Loose leads near two circuit boards must not get into a moving toothed belt. The belt runs straight across the robot; measured from the boards' front edge, its tooth tips are 8 mm ahead and its back 12 mm ahead, and it lies between 20 and 36 mm above the chassis plate. The boards reach 111 mm to each side of the centreline. At each end the belt turns round a pulley with 68 mm flanges, centred 150 mm to the side and 21 mm behind the boards' edge. The part stands on the steel chassis plate, which can be tapped, and has to resist only leads and a careless hand. One goes into each of 300 robots a year.

Only 8 mm lies between boards and belt, so the guard is a thin upright wall: 2 mm DC01, laser-cut and bent once. It stands 3 mm ahead of the boards and leaves 3 mm to the belt's teeth.

There is no room for a foot on the boards' side. The 20 mm foot therefore points forward and passes under the belt, which runs 18 mm above it. Two 5 mm holes, 85 to each side and 13 from the wall's face, bring the M4 screws down just outside the belt, where a driver reaches them from above.

The wall is 247 wide, which covers both boards and leaves under 2 mm to each pulley's flange. A width of 224 would be enough for the boards, but would end about 11 mm short of the flanges: the boards' leads are 2 to 5 mm thick, and could slip through to the belt just where it meets a pulley. At 247 the guard doesn't pass between the pulleys to get its foot under the belt, so it is screwed down, centred between them, before the belt is laid on. At 43 mm it stands 7 mm above the belt's upper edge. Its top corners are rounded at 5 mm, since leads lie against them.

The part in build123d (millimetres):

```python
"""Belt guard."""

from build123d import *

SIDES = (1, -1)  # left, right


def both(*points):
    """The points on the left, then their mirror images on the right."""
    return [(side * x, y) for side in SIDES for x, y in points]


GUARD_W = 247  # leaves under 2 to the pulley's flange at each end, too little for a lead
GUARD_H = 43
GUARD_FOOT = 20
GUARD_HOLES = both((85, 13))
BRACKET_T = 2


def rounds(places, d, low, high, mode=Mode.ADD):
    """A round boss from low to high along each place's z, on the part at hand."""
    with Locations(*places), Locations((0, 0, (low + high) / 2)):
        Cylinder(d / 2, high - low, mode=mode)


def bores(places, d, low, high):
    rounds(places, d, low, high, Mode.SUBTRACT)


def strip(points, thick, plane, bend_r=None):
    """The section of bent sheet along a middle line. The inside radius is bend_r, or one thickness."""
    with BuildSketch(plane) as sketch:
        with BuildLine():
            FilletPolyline(*points, radius=(bend_r or thick) + thick / 2)
        trace(line_width=thick)
    return sketch.sketch


def angle_bracket(foot, high, wide, t=BRACKET_T):
    """A wall whose face is y = 0, with a foot toward +y."""
    with BuildPart() as part:
        extrude(strip([(foot, t / 2), (t / 2, t / 2), (t / 2, high)], t, Plane.YZ), wide / 2, both=True)
    return part.part


with BuildPart() as part:
    add(angle_bracket(GUARD_FOOT, GUARD_H, GUARD_W))
    fillet(part.edges().filter_by(Axis.Y).group_by(Axis.Z)[-1], 5)
    bores(GUARD_HOLES, 5, 0, BRACKET_T)

result = part.part
```
